This plate closes the lock groove in a window sash, a step 16 mm wide and 2.5 mm deep, and covers sliding blocks that reach 169 mm either side of the middle when unlocked; locking slides them 16.5 mm further out, past its ends. Measured from the middle, two locking pins with 7.25 mm collars slide through it between 17.5 and 34 mm on each side and press sideways with up to 1.5 kN each; two 4 mm screws with 7 mm countersunk heads pass at 94 mm; and at 50 mm the housing behind offers four tongues, 4.4 mm wide, lying 5 to 6 mm off the centre line, to be staked over the plate. Moving strips behind it come within 2.6 mm of the sash face out to 37 mm from the middle and within 2.1 mm of it beyond 41 mm, and 300,000 plates are needed a year.

A flat strip of S355, 338 by 16 by 2 mm, comes cheaply from a progressive die. Its middle is set back 0.5 mm, so that it rests on the step and follows the strips behind, with 0.1 mm of play. The cam slots cross the joggles, so they are pierced after forming.

The collars sweep from 13.9 to 37.6 mm, and the slots run from 10.5 to 39.5 mm. They are 7.5 mm wide, which leaves 4.25 mm of plate on each side. That strip alone yields at about 0.5 kN, so it must lean on the groove wall, and the 1.5 kN needs a break test.

The edge notches are 4.6 mm wide and 3.2 mm deep, which gives the tongues 0.1 mm a side. The countersinks leave a 0.8 mm land. There is also one short slot, 11.5 by 2.5 mm. The plate is brushed and zinc plated.

CAD program (CadQuery, mm):

```python
"""Face plate."""

from math import radians, tan
import cadquery as cq

PLATE_L, PLATE_W, PLATE_T, PLATE_CORNER, PLATE_BEND = 338, 16, 2, 5, 2
JOG, JOG_X, JOG_ANGLE = 0.5, 32.5, 8  # the middle is set back no deeper than the step allows
CAM_SLOT_X, CAM_SLOT_L, CAM_SLOT_W, CAM_SLOT_R = 25, 29, 7.5, 2
SHORT_SLOT_X, SHORT_SLOT_L, SHORT_SLOT_W, SHORT_SLOT_R = 70.5, 11.5, 2.5, 0.5
FIXING_X, FIXING_D, FIXING_SINK = 94, 4.6, 7  # for 4 mm window screws with 7 mm countersunk heads
NOTCH_X, NOTCH_W, NOTCH_H = 50, 4.6, 3.2
ARM_Y = 12
JOG_RUN = JOG / tan(radians(JOG_ANGLE))
MITRE = PLATE_T / 2 * tan(radians(JOG_ANGLE / 2))  # sideways shift of the corners on each face
FRONT_HALF = [(JOG_X - MITRE, JOG), (JOG_X + JOG_RUN - MITRE, 0), (PLATE_L / 2, 0)]
BACK_HALF = [(JOG_X + MITRE, PLATE_T + JOG), (JOG_X + JOG_RUN + MITRE, PLATE_T), (PLATE_L / 2, PLATE_T)]
SIDES = (-1, 1)


def pair(x, y):
    """The same place on both sides of the middle."""
    return [(side * x, y) for side in SIDES]


def both_halves(half):
    """A line across the whole plate from its right half."""
    return [(-x, y) for x, y in reversed(half)] + half


def bend_at(*heights):
    """Picks the bend edges at the given heights, without the plate's ends."""
    return lambda e: abs(e.Center().x) < PLATE_L / 2 - 1 and any(
        abs(e.Center().y - y) < 1e-3 for y in heights
    )


def rounded_slot(length, width, radius):
    """A rectangle with rounded corners."""
    return cq.Sketch().rect(length, width).vertices().fillet(radius)


# A flat strip with a jog on each side of the middle, and rounded corners
plate = (
    cq.Workplane("XY")
    .polyline(both_halves(FRONT_HALF) + both_halves(BACK_HALF)[::-1])
    .close()
    .extrude(PLATE_W / 2, both=True)
)
plate = plate.edges("|Z").filter(bend_at(JOG, PLATE_T)).fillet(PLATE_BEND)
plate = plate.edges("|Z").filter(bend_at(0, PLATE_T + JOG)).fillet(PLATE_BEND + PLATE_T)
plate = plate.edges("|Y").fillet(PLATE_CORNER)

cam_slots = (
    cq.Workplane("XZ")
    .pushPoints(pair(CAM_SLOT_X, 0))
    .placeSketch(rounded_slot(CAM_SLOT_L, CAM_SLOT_W, CAM_SLOT_R))
    .extrude(-ARM_Y)
)
short_slot = (
    cq.Workplane("XZ")
    .pushPoints([(SHORT_SLOT_X, 0)])
    .placeSketch(rounded_slot(SHORT_SLOT_L, SHORT_SLOT_W, SHORT_SLOT_R))
    .extrude(-ARM_Y)
)
notches = (
    cq.Workplane("XZ")
    .rarray(2 * NOTCH_X, PLATE_W, 2, 2)
    .rect(NOTCH_W, 2 * NOTCH_H)
    .extrude(-ARM_Y)
)
plate = plate.cut(cam_slots).cut(short_slot).cut(notches)

result = (
    plate.copyWorkplane(cq.Workplane("XZ"))
    .pushPoints(pair(FIXING_X, 0))
    .cskHole(FIXING_D, FIXING_SINK, 90)
)
```
